- Manifold and mount for four cold-gas thrusters at one rear corner of a reentry vehicle.
- It stands on the aft face of a 10 mm aluminium base plate. Datum: that face, and the block's axis pointing aft. Screws and the gas line come through the plate.
- Three thrusters fire aft: one level, one 25° up, one 25° down. The fourth fires straight outboard, on a line 118 mm aft of the plate.
- Each thruster's valve has an M10x1 stud 8 mm long and an 18 mm round body that seals on a flat.
- The gas line's union has the same stud.
- Room: a felt hood of 100 mm bore, its axis 14 mm inboard of the block's, with a 20 mm window in which the outboard valve stands.
- Nitrogen at 20 bar; each nozzle has a 2 mm throat and gives 10 N.
- 24 blocks are made in a year.

Drilled passages in one solid replace four brackets and their pipes. The block is aluminium 6061-T6, 40 × 70 mm and 135 mm long, milled outside and then drilled in a jig.

Its nose has three facets, 25° apart and 50 mm from the point where their bores meet. That makes the middle facet 2 × 50 × tan 12.5° = 22 mm wide, enough for an 18 mm valve. Below about 41 mm the valves would touch.

A 9 mm inlet runs up the middle from the foot. Three 7 mm galleries meet it, and a 4 mm one from the outboard port joins the middle gallery. Even that has four times the area of a nozzle's throat. Every bore starts at a port, so none needs a plug.

Two M6 threads in the foot, 48 mm apart, straddle the inlet. In the hood the outboard corners reach 49 mm from its axis, just inside the bore.

The part in CadQuery (millimetres):

```python
"""Thruster block. X points forward and Z outboard: the foot stands on the plate's aft face at X = 170, and the nose points to -X."""

import math
import cadquery as cq

SIDES = (1, -1)  # the two sides of the inlet, above and below
AFT_X = 170
BLOCK_W = 40
BLOCK_H = 70
BLOCK_HUB = 85
BLOCK_APOTHEM = 50
BLOCK_CANT = 25
BLOCK_BOLTS = 48
YAW_PORT_X = 52
GALLERY = 4
GAS_THREAD = 10
GAS_DEPTH = 8


def polar(r, angle):
    return r * math.cos(math.radians(angle)), r * math.sin(math.radians(angle))


def nose_port(angle):
    x, y = polar(BLOCK_APOTHEM, angle)
    return cq.Plane(origin=(BLOCK_HUB - x, -y, 0), xDir=(0, 0, 1), normal=(-x, -y, 0))


BLOCK_PORTS = [cq.Plane.named("XY", origin=(YAW_PORT_X, 0, BLOCK_W / 2)), *[nose_port(a) for a in (-BLOCK_CANT, 0, BLOCK_CANT)]]


def block_outline():
    edge = BLOCK_APOTHEM / math.cos(math.radians(BLOCK_CANT / 2))
    nose = [(BLOCK_HUB - x, y) for x, y in (polar(edge, k * BLOCK_CANT) for k in (1.5, 0.5, -0.5, -1.5))]
    return cq.Workplane("XY").polyline(
        [(AFT_X, BLOCK_H / 2), (BLOCK_HUB, BLOCK_H / 2), *nose, (BLOCK_HUB, -BLOCK_H / 2), (AFT_X, -BLOCK_H / 2)]
    ).close()


BLOCK_INLET = cq.Plane.named("YZ", origin=(AFT_X, 0, 0))
BLOCK_FEET = [(s * BLOCK_BOLTS / 2, 0) for s in SIDES]
GALLERIES = [(BLOCK_PORTS[0], GALLERY, BLOCK_W / 2), *[(port, 2 * GALLERY - 1, BLOCK_APOTHEM) for port in BLOCK_PORTS[1:]], (BLOCK_INLET, 9, AFT_X - BLOCK_HUB)]

block = block_outline().extrude(BLOCK_W / 2, both=True)
for port, d, depth in GALLERIES:
    block = block.copyWorkplane(cq.Workplane(port)).cboreHole(d, GAS_THREAD, GAS_DEPTH + 3, depth)

# the point of the inlet's drill
drill_point = (
    cq.Workplane("XY")
    .polyline([(BLOCK_HUB, 0), (BLOCK_HUB, 4.5), (BLOCK_HUB - 2.7, 0)])
    .close()
    .revolve(360, (0, 0, 0), (1, 0, 0))
)
block = block.cut(drill_point)
block = block.copyWorkplane(cq.Workplane(BLOCK_INLET)).pushPoints(BLOCK_FEET).hole(6, 16)

result = block
```
